Carries a robot's head on its neck servo and turns 90° each way. Datum: neck axis at the top face of the servo's horn; y rearward, z up; mm. Yearly need: 100.

- Horn: two arms reaching 16, hub 7.2, tips 4.2 wide, 1.5 thick, screw holes 7.7 from the axis. A 4 mm screw head on the axis is driven from above before the head goes on.
- Fixed frame below: flat land at z -2, from radius 10.5 out to 18.5. Inside it a dip to z -4 clears the heads of the two 2 x 8 tapping screws that hold the horn from below. The servo's slot, 12.6 wide, parts the land from y -16.9 rearward; behind y 6.1 only two lugs, 3.4 wide, carry it on beside the slot. The land should take a push on the head, sparing the servo.
- Fixed cover: slot 31 wide round the axis at z 5.5 to 7.5, with free room below it.
- Head: underside at z 17. Its front half bolts on from behind against the plane y -12, at x ±12, z 28. The opening for this part is 15.8 wide, y -12 to -3.6.
- Load: 10 N on the face at z 50.5; head 0.1 kg.

A push of 10 N would otherwise lever on a 4.8 mm plastic output. So the bracket starts with a flange 38 across whose underside runs 0.3 mm above the frame's land and touches down when the head is pushed. A pocket in it takes the horn.

A round foot, 29 across, fills the cover's slot with 1 mm to spare. From it a post 15 x 8 rises ahead of the axis, which leaves the way free for the driver in its 4.6 bore. At the foot's top the push gives 10 x 43 = 430 N mm over 160 mm³, or 2.7 MPa, low even across printed layers.

Inside the head the post thins toward a yoke 3 thick and 9 high, with two 2.3 holes for the face's screws. There 10 x 22.5/2 = 113 N mm twists each arm, about 5 MPa.

It is PLA, printed standing on the flange, so the bed leaves the running face smooth. Supports stand under the yoke.

The part in CadQuery (millimetres):

```python
"""Head bracket. Origin: on the neck axis, on the horn's top."""

import cadquery as cq

SLIDE_FIT = 0.2  # a side
LEAD_IN = 0.4
NECK_SERVO_Z = 138  # under its ears
HEAD_Z = 203.5
SEAM = -12
NECK_W = 15
NECK_T, NECK_FOOT_D, NECK_FOOT_T = 8, 29, 7.5  # a round foot fills the shell's slot
NECK_FLANGE_D, NECK_FLANGE_T = 38, 3.7  # runs 0.3 over the frame's land, which takes a push on the head off the servo's output
YOKE_X, YOKE_Z, YOKE_H, YOKE_T = 12, -22.5, 9, 3  # cross plate inside the head
PILOT_D = 1.6
CLEAR_D = 2.3
DRIVER_D = 4.6
LONG = 8
TIP_ROOM = 0.8
SERVO_UP = 6.8
COLLAR_H = 4
SPLINE_H = 3
SPLINE_TOP = SERVO_UP + COLLAR_H + SPLINE_H
HORN_T, HORN_HUB_D, HORN_TIP_D, HORN_SINK = 1.5, 7.2, 4.2, 1.7
LONG_HORN = 16
HORN_SCREW_R = 7.7
HORN_TOP = SPLINE_TOP + 1.2


def horn_outline(reach, grow=0):
    tip = reach - HORN_TIP_D / 2
    root, end = HORN_HUB_D * 0.4 + grow, HORN_TIP_D / 2 + grow
    return (
        cq.Sketch()
        .circle(HORN_HUB_D / 2 + grow)
        .polygon([(0, -root), (tip, -end), (tip, end), (0, root), (-tip, end), (-tip, -end), (0, -root)])
        .push([(-tip, 0), (tip, 0)])
        .circle(end)
        .reset()
        .clean()
    )


def horn_seat(screw_length, bore):
    """What a horn takes out of the piece that it drives: its pocket, two pilots and the way to the spindle screw."""
    pocket = cq.Workplane("XY").placeSketch(horn_outline(LONG_HORN, SLIDE_FIT)).extrude(-HORN_SINK)
    pilots = (
        cq.Workplane("XY")
        .pushPoints([(-HORN_SCREW_R, 0), (HORN_SCREW_R, 0)])
        .circle(PILOT_D / 2)
        .extrude(screw_length - HORN_T + 2 * TIP_ROOM)
    )
    driver = cq.Workplane("XY").circle(DRIVER_D / 2).extrude(bore)
    return pocket.union(pilots).union(driver)


yoke_z = HEAD_Z + YOKE_Z - NECK_SERVO_Z - HORN_TOP
seat = horn_seat(LONG, NECK_FOOT_T)

flange = (
    cq.Workplane("XY", origin=(0, 0, -HORN_SINK))
    .circle(NECK_FLANGE_D / 2)
    .extrude(NECK_FLANGE_T)
    .edges("%CIRCLE")
    .chamfer(LEAD_IN)
)
foot = cq.Workplane("XY").circle(NECK_FOOT_D / 2).extrude(NECK_FOOT_T)
post = (  # post, cut back where it enters the head
    cq.Workplane("YZ")
    .polyline([
        (SEAM, 0),
        (SEAM + NECK_T, 0),
        (SEAM + NECK_T, yoke_z - YOKE_H / 2),
        (SEAM + YOKE_T, yoke_z + YOKE_H / 2),
        (SEAM, yoke_z + YOKE_H / 2),
    ])
    .close()
    .extrude(NECK_W / 2, both=True)
)
yoke = (
    cq.Workplane("XZ", origin=(0, SEAM, yoke_z))
    .slot2D(2 * YOKE_X + YOKE_H, YOKE_H)
    .pushPoints([(-YOKE_X, 0), (YOKE_X, 0)])
    .circle(CLEAR_D / 2)
    .extrude(-YOKE_T)
)

result = (
    flange.union(foot)
    .union(post)
    .union(yoke)
    .cut(seat.rotate((0, 0, 0), (0, 0, 1), 90))
)
```
